We need a housing that lifts the power receptacle off a servo motor's frame and covers its leads. Measure from the receptacle's vertical axis and the frame's flat top, which is 58 mm wide and ends 35 behind the axis.

The receptacle has a 57 mm square flange, four M4 screws on a 44.5 square and a 47.6 barrel. Its solder cups end 18 below the flange. The same screws run down into the frame, where each thread has a bare pad 9 across and 0.2 deep; all else but the earth lug's pad is painted. Gaskets above and below are 1 mm thick, pressed to 0.8.

Four 5 mm leads bend at 15.5 radius or more. One ends at an earth lug 31 ahead of the axis and 10 beside it; three rise through a bushed opening, 31 x 30 over its rim, centred 8.5 behind. The receptacle needs an earth to the frame, and IP67. Quantity: 3,000 a year.

Sealing and earthing pull against each other here, because a gasket insulates. Each screw column therefore ends in a bare foot 8 mm across that passes through the gasket: 1.0 long below, to reach the sunk pad, and 0.8 above. The feet carry the earth and also stop the gaskets at 0.8 mm. The screw bores are open to coolant, so the columns are 12 wide and press a ring of rubber round every foot.

At 36 mm high the box leaves 19.6 mm between cups and frame, enough to start a 15.5 mm bend. The foot reaches 42 ahead of the axis to cover the earth lug. From a 6 mm skirt the front slopes back to the receptacle's flange.

Pressure die casting in A380 gives 3 mm walls and a 4 mm deck. All holes are cored, and two pins meet in each column to keep the drafted hole narrow. Nothing is machined.

CAD program (CadQuery, mm):

```python
"""Power box. z = 0 is its underside, 0.8 above the frame's top; y runs rearward from the receptacle's axis."""

import math
import cadquery as cq

DRAFT = 1.5
GASKET_GAP = 0.8
CLEAR = {2.5: 2.7, 3: 3.4, 4: 4.5, 5: 5.5, 6: 6.6, 10: 11}
BARE_DEPTH = 0.2
BOX_W, BOX_H, BOX_FOOT, BOX_SKIRT, BOX_WALL, BOX_DECK = 58, 36, (-42, 30), 6, 3, 4
BOX_EDGE = 3.5
BOX_BLEND = 8
COLUMN_D, PIN_MEETS = {4: 12, 3: 7.5}, 0.6  # screw columns, whose ends press the gasket all round each screw, and where their core pins meet
FOOT_D = 8
POWER = dict(flange=57, holes=44.5, barrel=47.6)
BARREL_PLAY = 0.8


def square_of(half):
    return [(half, half), (-half, half), (-half, -half), (half, -half)]


def lean(depth, angle=DRAFT):
    return depth * math.tan(math.radians(angle))


def panel(x0, x1, y0, y1, z, radius):
    sketch = cq.Sketch().rect(x1 - x0, y1 - y0).vertices().fillet(radius)
    return sketch.moved(cq.Location(cq.Vector((x0 + x1) / 2, (y0 + y1) / 2, z)))


def power_box_skin():
    """Its front slopes from a skirt up to the receptacle's flange."""
    (front, back), inset = BOX_FOOT, lean(BOX_H, 0.9)
    knee = (front + 0.2, BOX_SKIRT)
    side = (
        cq.Workplane("YZ")
        .polyline([(front, 0), (back, 0), (back - inset, BOX_H), (-POWER["flange"] / 2, BOX_H), knee])
        .close()
        .extrude(BOX_W, both=True)
        .edges(cq.selectors.NearestToPointSelector((0, *knee)))
        .fillet(BOX_BLEND)
    )
    end = (
        cq.Workplane("XZ")
        .polyline([(-BOX_W / 2, 0), (BOX_W / 2, 0), (BOX_W / 2 - inset, BOX_H), (inset - BOX_W / 2, BOX_H)])
        .close()
        .extrude(BOX_W, both=True)
    )
    return side.intersect(end).edges("not #Z").fillet(BOX_EDGE)


def cored_column(size, height):
    """The tapered hole through a screw column; two core pins meet under the deck."""
    r = CLEAR[size] / 2
    return (
        cq.Workplane("XZ")
        .polyline([
            (0, 0),
            (r + lean(height * PIN_MEETS), 0),
            (r, height * PIN_MEETS),
            (r + lean(height * (1 - PIN_MEETS)), height),
            (0, height),
        ])
        .close()
        .revolve(360, (0, 0, 0), (0, 1, 0))
    )


def power_box_room():
    under, at, half = BOX_H - BOX_DECK, POWER["holes"] / 2, COLUMN_D[4] / 2
    front, back = BOX_FOOT[0] + 1.1 * BOX_WALL, BOX_FOOT[1]
    slope = (-POWER["flange"] / 2 - BOX_FOOT[0]) / (BOX_H - BOX_SKIRT)
    rows = [(z, y, BOX_WALL + lean(z, 2)) for z, y in ((0, front), (BOX_SKIRT, front + 0.2), (under, front + slope * (under - BOX_SKIRT)))]
    sections = [panel(inset - BOX_W / 2, BOX_W / 2 - inset, y, back - inset, z, 1.5) for z, y, inset in rows]
    room = cq.Workplane("XY").placeSketch(*sections).loft(ruled=True)
    for x0, x1 in ((at - half, BOX_W), (-BOX_W, half - at)):
        for y0, y1 in ((at - half, BOX_W), (-at - half - 0.2, half - at)):
            column = cq.Workplane("XY").placeSketch(panel(x0, x1, y0, y1, 0, half)).extrude(under, taper=-DRAFT)
            room = room.cut(column)
    return room


def cone(r0, r1, height, z):
    return cq.Workplane(obj=cq.Solid.makeCone(r0, r1, height, cq.Vector(0, 0, z), cq.Vector(0, 0, 1)))


hole = (POWER["barrel"] + BARREL_PLAY) / 2
under = GASKET_GAP + BARE_DEPTH
core = cored_column(4, under + BOX_H + GASKET_GAP).translate((0, 0, -under))
foot = cone(FOOT_D / 2 - 0.1, FOOT_D / 2, under, -under)
head = cone(FOOT_D / 2, FOOT_D / 2 - 0.1, GASKET_GAP, BOX_H)

box = power_box_skin().cut(power_box_room())
box = box.cut(cone(hole + 0.3, hole, BOX_DECK, BOX_H - BOX_DECK))
for x, y in square_of(POWER["holes"] / 2):
    box = (
        box.union(foot.translate((x, y, 0)))
        .union(head.translate((x, y, 0)))
        .cut(core.translate((x, y, 0)))
    )

result = box
```
